This round wall houses a binnacle's compass; heights run from its lower edge, angles from aft towards starboard. It stands on a 270 mm bore ring, soldered into a 6 mm flange of 277.2 mm bore. A hood of 279 mm bore rests on it at 103 mm, and spring catches grip below that support. Three 4 mm hood studs, reaching in to 134 mm radius at 108 mm height, lock at 27°, 147° and 267° after a 6.5° turn. Inside, 3 mm dowels at 112 mm, 5.5° each side of fore and aft, place two bearings; a compass 257 mm across enters from above. M5 screws at 66.5 mm, 5.5° each side of port and starboard, pull 1,100 N each. The hood has an 8.5 mm hole at 31.5°, 119 mm up, to be continued inward. Air must enter. Non-magnetic, salt air, 100 yearly.

The hood needs a shoulder to stand on and an edge to grip, and both come from one bead pressed out of the wall. I spin the chamber from 1.5 mm brass C260 as a cup over a split mandrel, then cut out the bottom. That gives beads without a seam.

The drum is 277 mm across and 130 mm high. The upper bead, centred at 97 mm, stands 4.5 mm proud; a second one runs round the foot. The top edge turns in to a 267 mm opening, which leads the hood on and still passes the compass.

Each bayonet slot is 5 mm high for a 4 mm stud, with a 5 mm mouth up to the rim, 6.5° before the locked place. Dowel holes are reamed to 3.03 mm and screw holes are 5.5 mm. Three 6 mm holes aft let air in.

The thin wall at the bracket screws is the doubtful place, and needs a pull test at 1,100 N a screw.

CAD program (OpenSCAD, mm):

```openscad
// Chamber.

$fn = 96;
ROUND_FN = 240;  // for the spun shell
ARC_STEP = 10;  // degrees, in the shell's profile
EPS = 0.01;

SHEET = 1.5;
CLEAR_5 = 5.5;  // clearance hole
DOWEL_D = 3;
PEDESTAL_H = 342;
BASE_T = 6;
RING_T = 6;
RING_Z = BASE_T + PEDESTAL_H + RING_T;
CHAMBER_R = 138.5;
CHAMBER_H = 130;
CHAMBER_BEADS = [15, 97];
CHAMBER_BEAD = [4.5, 5];  // bead: height, inside radius
CHAMBER_RIM_R = 133.5;  // its top edge is rounded in, and leads the hood on
VENT_D = 6;
VENT_Z = 82;
VENT_STEP = 5.2;
PEEP_D = 8.5;  // the hole through hood and chamber
PEEP_Z = 473;
PEEP_TURN = 31.5;
BEAD_MARKS = [0, 43.5];  // the keel line, and the index for the hood's marks
ARM_Z = 425;
ARM_T = 9;
MOUNT_TURN = 5.5;
MOUNT_Z = ARM_Z - ARM_T / 2;
LINE_W = 0.3;
BAND_MARKS = [50, 61.5];  // with the first over the index, the hood lifts off
MARK_L = 6;
CATCH_TURN = 27;
CATCHES = 3;
STUD_Z = 462;
BAYONET = BAND_MARKS[0] - BEAD_MARKS[1];  // the hood's turn
BAYONET_W = 5;  // the slot for a stud in the chamber, as a keyseat cutter leaves it
BAYONET_D = 22;
BAYONET_R = 141.5;
AXIS_Z = 470;  // the compass's axis, above the binnacle's foot
BEARING_DOWEL_Z = -4;
WALL_DOWEL_SEAT = DOWEL_D + 0.03;
CATCH_TURNS = [for (k = [0:CATCHES - 1]) CATCH_TURN + 360 * k / CATCHES];

function along(heading) = [cos(heading), sin(heading)];
function right(heading) = [sin(heading), -cos(heading)];

// The line through the rows, with its corners rounded, set out to its right.
function outline(rows, out = 0) =
    let (
        last = len(rows) - 1,
        points = [for (row = rows) [row[0], row[1]]],
        headings = [for (k = [0:last - 1])
            let (step = points[k + 1] - points[k]) atan2(step[1], step[0])]
    )
    [
        points[0] + right(headings[0]) * out,
        for (k = [1:last - 1])
            let (
                radius = rows[k][2],
                start = headings[k - 1],
                bend = headings[k] - start,
                side = sign(bend),
                reach = radius * tan(abs(bend) / 2),
                centre = points[k] - along(start) * reach - right(start) * side * radius,
                steps = max(1, round(abs(bend) / ARC_STEP))
            )
            for (i = [0:steps])
                centre + right(start + bend * i / steps) * (side * radius + out),
        points[last] + right(headings[last - 1]) * out
    ];

// A round shell whose inner face follows the rows.
module spun(rows, thickness) {
    inner = outline(rows);
    outer = outline(rows, thickness);
    rotate_extrude($fn = ROUND_FN)
        polygon(concat(inner, [for (i = [len(outer) - 1:-1:0]) outer[i]]));
}

// Rows of a spun drum's inside, over its beads, to the rim that is turned in at the top.
function beaded(radius, height, places, bead) =
    let (
        r = radius - SHEET,
        high = bead[0],
        crest = bead[1],
        flank = 50,
        apex = high + crest / cos(flank) - crest
    )
    [
        [r, 0, 0],
        for (z = places) each [
            [r, z - apex / tan(flank), 2 * SHEET],
            [r + apex, z, crest],
            [r, z + apex / tan(flank), 2 * SHEET]
        ],
        [r, height - SHEET, 2 * SHEET],
        [CHAMBER_RIM_R, height - SHEET, 0]
    ];

// The body, turned about the chamber's axis, in degrees from aft.
module turned(turn) {
    rotate([0, 0, turn]) children();
}

CHAMBER = beaded(CHAMBER_R, CHAMBER_H, CHAMBER_BEADS, CHAMBER_BEAD);
CHAMBER_HOLES = [  // turn, height, diameter
    for (k = [-1:1]) [k * VENT_STEP, VENT_Z, VENT_D],
    [PEEP_TURN, PEEP_Z - RING_Z, PEEP_D],
    for (side = [-90, 90], k = [-1, 1]) [side + k * MOUNT_TURN, MOUNT_Z - RING_Z, CLEAR_5]
];
WALL_DOWELS = [
    for (end = [0, 180], k = [-1, 1])
        [end + k * MOUNT_TURN, AXIS_Z + BEARING_DOWEL_Z - RING_Z, WALL_DOWEL_SEAT]
];
SLOT_Z = STUD_Z - RING_Z - BAYONET_W / 2;

module slot() {
    translate([0, -BAYONET_R, SLOT_Z])
        cylinder(d = BAYONET_D, h = BAYONET_W);
}

module mouth() {
    translate([-BAYONET_W / 2, -CHAMBER_R - BAYONET_D / 2, SLOT_Z])
        cube([BAYONET_W, BAYONET_D, CHAMBER_H]);
}

module hole(z, d) {
    translate([0, -CHAMBER_R - EPS, z])
        rotate([-90, 0, 0])
            cylinder(d = d, h = 2 * SHEET + EPS);
}

module mark() {
    translate([0, -CHAMBER_R - CHAMBER_BEAD[0], CHAMBER_BEADS[1]])
        cylinder(d = LINE_W, h = MARK_L, center = true, $fn = 24);
}

module chamber() {
    difference() {
        spun(CHAMBER, SHEET);

        for (turn = CATCH_TURNS) {
            turned(turn - BAYONET / 2) slot();
            turned(turn - BAYONET) mouth();
        }

        for (row = concat(CHAMBER_HOLES, WALL_DOWELS))
            turned(row[0]) hole(row[1], row[2]);

        for (turn = BEAD_MARKS)
            turned(turn) mark();
    }
}

chamber();
```
